Mist leaves a fogger's tank by a chimney, and a pipe takes it on upward. Design the joint between them. It must come off by hand whenever the tank is taken out; 1,000 a year.

Heights are from the fogger's seam, on the chimney's axis. The chimney is 67.4 mm across up to a shoulder at 190. Above it a spigot, 64 at its foot, narrows by 0.7 degrees a side up to 234. An O-ring, 63.5 x 2.5, lies on the shoulder. The pipe is PVC, 75 mm outside with a 2.3 mm wall, and stays on this part for good. Pipe and elbow weigh 0.4 kg, and a knock of 20 N can hit them 430 mm above the joint.

The tank's vent neck surrounds the chimney, with a 74.6 mm bore up to 230; air must still get in there. Two lids leave an opening of 115.5 mm, a square with 35.75 mm corners, between heights of 221 and 224. Cover it neatly.

The joint has three jobs: seal, guide and cover. One ABS moulding does them all, and the pipe is cemented into it.

A sleeve slides over the spigot with 0.2 mm of play and rests on its top. It guides over 40 mm of height, so the knock of 20 x 430 = 8.6 N m becomes a pair of forces of about 215 N. Lower down, the bore steps out to 68 mm. The O-ring then has 2 mm for its 2.5 mm cord, a squeeze of 20%. Its friction holds the part, yet a hand can pull it off.

The sleeve is about 73 mm outside at the vent neck's top, which leaves some 0.7 mm all round for air.

Above, a socket 30 mm deep takes the pipe. From its rim a skirt widens to a rounded square of 114 mm, which fills the lids' opening with 0.75 mm of gap. The edge gate lies at its foot, hidden by the lids.

CAD program (CadQuery, mm):

```python
"""Collar. Its sleeve is guided on the chimney's spigot and grips the O-ring; the pipe is cemented in the socket above."""

import math
import cadquery as cq


def tan(angle):
    return math.tan(math.radians(angle))


FOG_UP = 224
WALL, DRAFT = 3, 0.7  # the sides lean by the draft
LEDGE_Z = FOG_UP - WALL
PIPE_D = 75
PIPE_Z0 = 237
COLLAR_W, COLLAR_R, COLLAR_TOP_D, COLLAR_Z, COLLAR_BAND = 114, 35, 87, 267, 237
SPIGOT_D, CHIMNEY_Z, SHOULDER_Z, RING_CORD, RING_GAP = 64, PIPE_Z0 - WALL, 190, 2.5, 2  # the collar's O-ring on the chimney's shoulder


def collar_skirt(*sections):
    """Rounded squares, as (across, corner radius, z)."""
    return [cq.Sketch().rect(w, w).vertices().fillet(r).moved(cq.Location((0, 0, z))) for w, r, z in sections]


top, socket, slack = COLLAR_TOP_D / 2, PIPE_D / 2 + 0.05, 0.3
guide, mouth, step, low = SPIGOT_D / 2 + 0.2, SPIGOT_D / 2 + RING_GAP, SHOULDER_Z + 1.5 * RING_CORD, SHOULDER_Z - 3
neck, bore = guide - (CHIMNEY_Z - SHOULDER_Z) * tan(DRAFT), SPIGOT_D / 2 - WALL - 0.5

skirts = []
for less, top_less, band, roof in ((0, 0, COLLAR_BAND, COLLAR_Z), (WALL, 1.4, COLLAR_BAND - 1, COLLAR_Z - WALL)):
    w, r = COLLAR_W - 2 * less, COLLAR_R - less
    sections = collar_skirt((w, r, LEDGE_Z), (w - 2 * slack, r - slack, band), (2 * (top - top_less), top - top_less - 1, roof))
    skirts.append(cq.Workplane("XY").placeSketch(*sections).loft(ruled=True))
outside, inside = skirts

pipe_hole = cq.Workplane("XY", origin=(0, 0, PIPE_Z0)).circle(socket + 1).extrude(COLLAR_Z - PIPE_Z0)

section = [(socket + 2.8, COLLAR_Z), (socket + slack, COLLAR_Z), (socket, PIPE_Z0), (bore, PIPE_Z0), (bore + 0.1, CHIMNEY_Z),
           (neck, CHIMNEY_Z), (guide, step), (mouth - 0.05, step), (mouth + 0.02, low + 1.5), (mouth + 0.5, low), (mouth + 2, low), (mouth + 2.6, CHIMNEY_Z), (socket + 2.3, CHIMNEY_Z),
           (socket + 2.8, COLLAR_Z - WALL)]
sleeve = cq.Workplane("XZ").polyline(section).close().revolve(360, (0, 0), (0, 1))

result = outside.cut(inside).cut(pipe_hole).union(sleeve)
```
